Background: behind the pelvis of a child's brace, a padded metal bar rocks 7 degrees each way. It needs a skin that hides bar, padding and pivot from behind, and can be wiped.

Requirements, measured from the bar's front face and its outline:
- The metal is 6.35 mm thick, with 6 mm of soft foam behind it, so the back lies at 12.35 mm. The foam's edge is 2 mm inside the metal's.
- The outline is 40 mm high in the middle, straight below and arched above, with ears of 8 mm radius centred 119.4 mm to each side. The bar is bowed round the pelvis.
- A pivot head fills a 29 mm hole in the foam, level with its back.
- The cover is glued to the foam, but not to the pivot's head, which stands still while the bar rocks.
- The metal's edges must be covered over their full thickness. The front stays open for the links.
- It sees sweat, rain and rubbing on chair backs. Make 40 a year.

A flat piece of cloth would pucker at the round ears and along the bow. I use polyester stretch cloth 1 mm thick, coated with polyurethane on the outside so that it can be wiped. It is drawn over a block with the shape of the padded bar, and a shaped pad presses it into the hollow beside each ear, which it would otherwise bridge by up to 5 mm. Heat sets it in this shape, and once cold it is trimmed.

The back has no openings, so it closes over the pivot's head. It stays flat to 4.4 mm inside the bar's outline and then turns through 80 degrees at a radius of 4.5 mm, which presses the foam's square edge round.

From there the side runs 8.2 mm forward. It stops 10 degrees short of square, so it flares toward the open front and the cover lifts off its block.

At the front a small turn of 1.6 mm radius leads out into a welt, 3 mm beyond the bar's edge and about level with its front face. The side thus covers the metal's whole edge, and the welt gives the scissors a line to follow.

The part in build123d (millimetres):

```python
"""Rocker cover."""

import math
from bisect import bisect
from itertools import accumulate
from build123d import *

LEFT, RIGHT = 1, -1
SIDES = (LEFT, RIGHT)
PLATE_T = 6.35
BAND_RUN = [15, (220, 10), 7, (52, 80), 26]  # its inner face
ROCKER_RUN = [15, (260, 10), 7, (58, 20), 7, (23, -30), 27]  # its front face
ROCKER_W, EAR_R = 40, 8
PAD_T = 6
CLOTH_T = 1
COVER_FLAT, COVER_RUN = 4.4, [(4.5, 80), 8.2, (1.6, -80)]  # the cloth's back is flat to so far inside the outline, and then runs round the edge to its welt
UPPER_T = 9.5
LEAF_GAP = 0.5
CONNECTOR_T = 4.5
LUG_W = 9


def sin(degrees):
    return math.sin(math.radians(degrees))


def cos(degrees):
    return math.cos(math.radians(degrees))


def spread(start, end, step):
    count = max(round(abs(end - start) / step), 3)
    return [start + (end - start) * k / count for k in range(count + 1)]


def through(rows, at):
    """The row at that place, on curves that pass through the given rows and never overshoot them."""
    k = min(max(bisect([row[0] for row in rows], at) - 1, 0), len(rows) - 2)

    def rate(i):
        return [(b - a) / (rows[i + 1][0] - rows[i][0]) for a, b in zip(rows[i], rows[i + 1])]

    def slope(i):
        return [2 * p * q / (p + q) if p * q > 0 else 0 for p, q in zip(rate(max(i - 1, 0)), rate(min(i, len(rows) - 2)))]

    h = rows[k + 1][0] - rows[k][0]
    t = (at - rows[k][0]) / h
    return [(1 + 2 * t) * (1 - t) ** 2 * a + t * (1 - t) ** 2 * h * p + t * t * (3 - 2 * t) * b + t * t * (t - 1) * h * q
            for a, b, p, q in zip(rows[k], rows[k + 1], slope(k), slope(k + 1))][1:]


def run_points(run, start=(0, 0), heading=0, out=0, step=None):
    """Distance, point and heading at each joint of a run of lengths and (radius, angle) bends, or at steps along it; out shifts it to the right."""
    x, y, far = *start, 0
    stations = [(0, (x + out * sin(heading), y - out * cos(heading)), heading)]
    for leg in run:
        radius, angle = leg if isinstance(leg, tuple) else (0, 0)
        length = radius * math.radians(abs(angle)) or leg
        count = math.ceil(length / step) if step else 1
        for _ in range(count):
            chord = 2 * radius * sin(abs(angle) / count / 2) or length / count
            x, y = x + chord * cos(heading + angle / count / 2), y + chord * sin(heading + angle / count / 2)
            heading, far = heading + angle / count, far + length / count
            stations.append((far, (x + out * sin(heading), y - out * cos(heading)), heading))
    return stations


def shifted(run, out):
    """The run that lies so far to the right."""
    return [(leg[0] + math.copysign(out, leg[1]), leg[1]) if isinstance(leg, tuple) else leg for leg in run]


def along(half, neutral):
    """Point at a distance from the middle, measured on the layer that keeps its length."""
    rows = [(far, x, y - neutral, heading) for far, (x, y), heading in run_points(shifted(half, neutral), step=1)]

    def spot(u, out, z):
        x, y, heading = through(rows, abs(u))
        return Vector(math.copysign(x + (out - neutral) * sin(heading), u), y - (out - neutral) * cos(heading), z)

    return spot


UPPER_X = run_points(BAND_RUN, out=PLATE_T)[-1][1][0]
CONNECTOR_W = UPPER_T + LEAF_GAP
LINK_X = UPPER_X + CONNECTOR_W + CONNECTOR_T - LUG_W / 2


def ear_reach(neutral):
    far, (x, _), _ = run_points(shifted(ROCKER_RUN, neutral))[-1]
    return far - x + LINK_X


def upholstery(skin, run=COVER_RUN):
    """The rim and the faces of a skin that lies so far over the padded rocker."""
    spot, reach, rails = along(ROCKER_RUN, PLATE_T / 2), ear_reach(PLATE_T / 2), []
    for _, (depth, r), _ in run_points(run, (PLATE_T + PAD_T, EAR_R - COVER_FLAT), 90, skin, 1.2)[::-1]:
        rise = ROCKER_W - 2 * EAR_R + r
        arch = (reach**2 + rise**2 - r**2) / (2 * (rise - r))
        ear, middle = [(reach + r * cos(a), r * sin(a)) for a in spread(78, 6, 15)], spread(-reach, reach, 7)
        steps = [0, *accumulate([3] * len(ear) + [7] * (len(middle) - 1) + [3] * len(ear))]
        lines = {way: [(-u, way * z) for u, z in ear[::-1]] + [(u, rise - arch + math.sqrt(arch**2 - u**2) if way > 0 else -r) for u in middle] + [(u, way * z) for u, z in ear] for way in SIDES}
        high, low = (Edge.make_spline([spot(u, depth, z) for u, z in line], parameters=steps) for line in lines.values())
        rails.append([high, Edge.make_line(high @ 1, low @ 1), low, Edge.make_line(low @ 0, high @ 0)])
    return rails[0], [*Shell.make_loft([Wire(rail) for rail in rails]).faces(), Face.make_surface_from_curves(*rails[-1][::2])]


(rim, outside), (hem, inside) = upholstery(CLOTH_T), upholstery(0)

result = Solid(Shell([*outside, *inside, *map(Face.make_surface_from_curves, rim, hem)])).fix()
```
